Please design the upright that carries the head plate above a measuring machine's carriage. The plate holds the belt's idler and the counterbalance rod.

The carriage offers a vertical face with two M8 threads, one 60 mm above the other. Datum is the lower thread. The head plate's underside must lie 1155 mm above it. Two M8 screws come down through the plate, 10 and 50 mm behind the face, in line with the threads. The casting begins 29 mm below the datum.

Steady loads on the plate: the belt pulls down 500 N, 36 mm to the left of the threads and 44 mm behind the face. The rod pulls down 170 N, 35 mm to the left and 77 mm in front of the face. If the ram jams on its way up, the drive's full thrust of 600 N raises the belt's pull to 1200 N. The rod has to hang in line with the ram. Every gram rides on the moving axis. Yearly need: 60.

A light section with threads in its end suits this, so I take a hollow 40 x 60 mm profile in 6063-T6 with 3 mm walls. Two inner bosses have 6.8 mm bores, 40 mm apart, which are tapped M8 for the head plate. No end plate or weld is needed.

It is sawn to 1178 mm and starts 23 mm below the lower screw, clear of the casting. Two 9 mm holes pass through the 60 mm depth for long M8 screws.

The off-centre pulls make 500 x 36 + 170 x 35 = 24 Nm sideways. Over 1095 mm of free length that bends the mast ML²/2EI = 1.4 mm. This is the price of a slim section. The pull is steady, so the mast is set with the belt tensioned: the foot holes' play lets it lean back until the rod hangs true.

The foot screws squeeze a hollow box. At the usual 25 Nm each pulls with 16 kN. Spread over some 60 mm of length, that bends the 10 mm of wall on either side of the boss with 430 N/mm², twice the yield point. At 10 Nm it is 170 N/mm², and a grip of 6.2 kN x 0.15 = 930 N holds the 520 N that falls on each screw at rest (24 Nm / 60 mm = 400 N sideways, 335 N down). But in a jam it is 1070 N (1200 x 36 + 170 x 35 = 49 Nm, so 820 N sideways, and 685 N down): the mast would slip and take the rod out of line.

So the profile alone doesn't do. A steel tube 15 x 3 mm, 28 mm long, goes between the bosses round each foot screw, cut to a light drive fit and put in from the foot before the mast is mounted. The screws then clamp solid metal, and get 16 Nm and thread lock: 10 kN x 0.15 = 1500 N holds the jam too. The boss's own 6.8 mm bore runs 2.6 mm under the tube's end, so I count only the 66 mm² beside it: 10 kN presses them with 150 N/mm², under the yield point. The two tubes add 50 g. The model shows them as one with the profile.

The part in OpenSCAD (millimetres):

```openscad
// Mast. It stands along z; the origin is the middle of its sawn foot, 23 below the lower screw and 30 behind the carriage's face.

$fn = 96;
eps = 0.01;

SIDES = [-1, 1];

CORE = 6.8;  // M8
CLEAR = 9;  // M8, ISO 273, medium
Z_RANGE = [-540, 460];  // the measuring range
OVERRUN = 10;
Z_TRAVEL = [Z_RANGE[0] - OVERRUN, Z_RANGE[1] + OVERRUN];
BUFFER_L = 15;
BEAM_Z = 2280;
RAM_Z = [1520 - BEAM_Z, 3100 - BEAM_Z];
MAST_SIZE = [40, 60];
MAST_FOOT = 152;
MAST_HEAD_T = 15;
MAST_PORT = 20;
RAM_CAP_T = 25;
MAST_TOP = RAM_Z[1] + RAM_CAP_T + Z_TRAVEL[1] + BUFFER_L;
MAST_L = MAST_TOP - MAST_FOOT;
MAST_SCREWS = [for (z = [175, 235]) z - MAST_FOOT];  // heights above the foot
MAST_TUBE_D = 15;  // a steel tube round each foot screw fills the gap between the bosses
MAST_TUBE_L = 28;
MAST_HEAD_SCREW_D = 8;
MAST_HEAD_SCREW_L = MAST_HEAD_T + 22;


module mast_section() {
    difference() {
        offset(r = 2) square([MAST_SIZE[0] - 4, MAST_SIZE[1] - 4], center = true);
        polygon([
            [-17, -27], [-7, -27], [-7, -14], [7, -14], [7, -27], [17, -27],
            [17, 27], [7, 27], [7, 14], [-7, 14], [-7, 27], [-17, 27]
        ]);
        for (s = SIDES)
            translate([0, s * MAST_PORT]) circle(d = CORE);
    }
}

// cylinders along y, on the axes of the foot screws
module foot_screws(d, l) {
    for (z = MAST_SCREWS)
        translate([0, 0, z]) rotate([90, 0, 0]) cylinder(d = d, h = l, center = true);
}

module mast() {
    difference() {
        // tubes and profile are drawn as one
        union() {
            linear_extrude(height = MAST_L) mast_section();
            foot_screws(MAST_TUBE_D, MAST_TUBE_L);
        }
        foot_screws(CLEAR, MAST_SIZE[1] + 2 * eps);
        for (s = SIDES)
            translate([0, s * MAST_PORT, MAST_L + MAST_HEAD_T - MAST_HEAD_SCREW_L])
                cylinder(d = MAST_HEAD_SCREW_D, h = MAST_HEAD_SCREW_L);
    }
}

mast();
```
